Our detector's photomultiplier hangs through the lid of a dark housing. Design the collar that holds it upright, at the right height and angle, and lets no light in around it.

Heights count from the lid's top. The tube's glass is 28.5 mm across. Its base, 32.2 ± 0.5 mm, must rest at 2 mm. A socket of the same diameter runs from 22 to 56 mm, with plugs on top, and is pulled off by hand. From 32 mm up it has a keyway 3.1 mm wide and 0.8 mm deep, which must stay where it points. A 2.5 mm O-ring cord seals round the socket.

The lid is 3 mm thick, with a 33.3 mm hole and foam beneath. It has three M3 threads evenly spaced on a 48 mm circle. Seen from above, the keyway points 15° clockwise of one of them. A 60 mm circle is free on the lid. We need 1,000 a year.

Everything that the collar holds is round, so it is turned from 6061-T6 aluminium, then drilled and black anodised.

The 33 mm bore admits the largest base, 32.7 mm. It ends in a step 2 mm above the lid, which sets the height. The 31 mm throat below passes the glass and leaves (32.2 − 31) / 2 = 0.6 mm of ledge under a base of nominal size.

A groove 36.2 mm across, centred 26.5 mm up, leaves the 2.5 mm cord a gap of 2 mm, a squeeze of 20%. The wall is 4 mm, so 2.4 mm remains behind the groove. At 34 mm a set screw passes through the wall into the keyway and fixes the angle.

The collar stops at 40 mm, so that 16 mm of socket can be gripped once the screw is loosened. Below the 56 mm flange a spigot enters the lid's hole by 2.5 mm. Light would have to turn corners to get in.

CAD program (build123d, mm):

```python
"""Tube shield."""

from math import cos, radians, sin
from build123d import *

X = Vector(1, 0, 0)
Z = Vector(0, 0, 1)
CUT = Mode.SUBTRACT
CLEAR = {3: 3.4, 4: 4.5}  # clearance holes, by thread


def about(middle, size):
    return middle - size / 2, middle + size / 2


FOOT_H = 10
FRAME_T = 1.2
DECK = FOOT_H + FRAME_T
LEG_H = 60
BASE = DECK + LEG_H  # heights of the housing count from here
BEAM = 40
RIM = 62
AXIS = BASE + BEAM
DEVIATION = 45
LID_T = 3
SEAL_GAP = 2
LID = BASE + RIM + SEAL_GAP + LID_T
PMT_HOLE = 31
SOCKET_D = 32.2
SOCKET_Z = 49
PMT_BASE_H, PMT_FACING = 20, Rot(Z=90 - DEVIATION)  # the base is the last 20 of the 49 from the light beam up to the socket; the keyway points along -X of PMT_FACING
SHIELD_D = 41
SHIELD_BORE = 33
SHIELD_H = 40
SHIELD_FLANGE = (56, 3)
SHIELD_LOCK = 34
SHIELD_STEP, SHIELD_THROAT, SHIELD_SPIGOT = AXIS + SOCKET_Z - PMT_BASE_H - LID, PMT_HOLE, (33, 2.5)  # the base stands on the step; the spigot traps light at the lid
GROOVE_R = SOCKET_D / 2 + 2
GROOVE_Z = about(26.5, 3.15)
SHIELD_SCREWS = [(24 * cos(radians(a)), 24 * sin(radians(a))) for a in (0, 120, 240)]


def at(point, z=Z, x=None):
    """The place at a point, with its z axis along z."""
    return Location(Plane(point, x_dir=x, z_dir=z))


def pegs(points, along, d, length, mode=Mode.ADD):
    with Locations([at(p, along) for p in points]):
        Cylinder(d / 2, length, align=(Align.CENTER, Align.CENTER, Align.MIN), mode=mode)


def holes(points, along, d, depth):
    pegs(points, along, d, depth, CUT)


def turned(*profile):
    """A body of revolution about z, from its (radius, z) corners."""
    with BuildPart(mode=Mode.PRIVATE) as part:
        with BuildSketch(Plane.XZ):
            Polygon(*profile, align=None)
        revolve(axis=Axis.Z)
    return part.part


r, (d, t), (spigot, deep), (low, high) = SHIELD_BORE / 2, SHIELD_FLANGE, SHIELD_SPIGOT, GROOVE_Z
outside = [(spigot / 2, -deep), (spigot / 2, 0), (d / 2, 0), (d / 2, t), (SHIELD_D / 2, t), (SHIELD_D / 2, SHIELD_H)]
inside = [(r, SHIELD_H), (r, high), (GROOVE_R, high), (GROOVE_R, low), (r, low), (r, SHIELD_STEP), (SHIELD_THROAT / 2, SHIELD_STEP), (SHIELD_THROAT / 2, -deep)]
with BuildPart() as part:
    add(turned(*outside, *inside))
    holes([(x, y, 0) for x, y in SHIELD_SCREWS], Z, CLEAR[3], t)
    with Locations(PMT_FACING):
        holes([(0, 0, SHIELD_LOCK)], -X, 3, d)

result = part.part
```
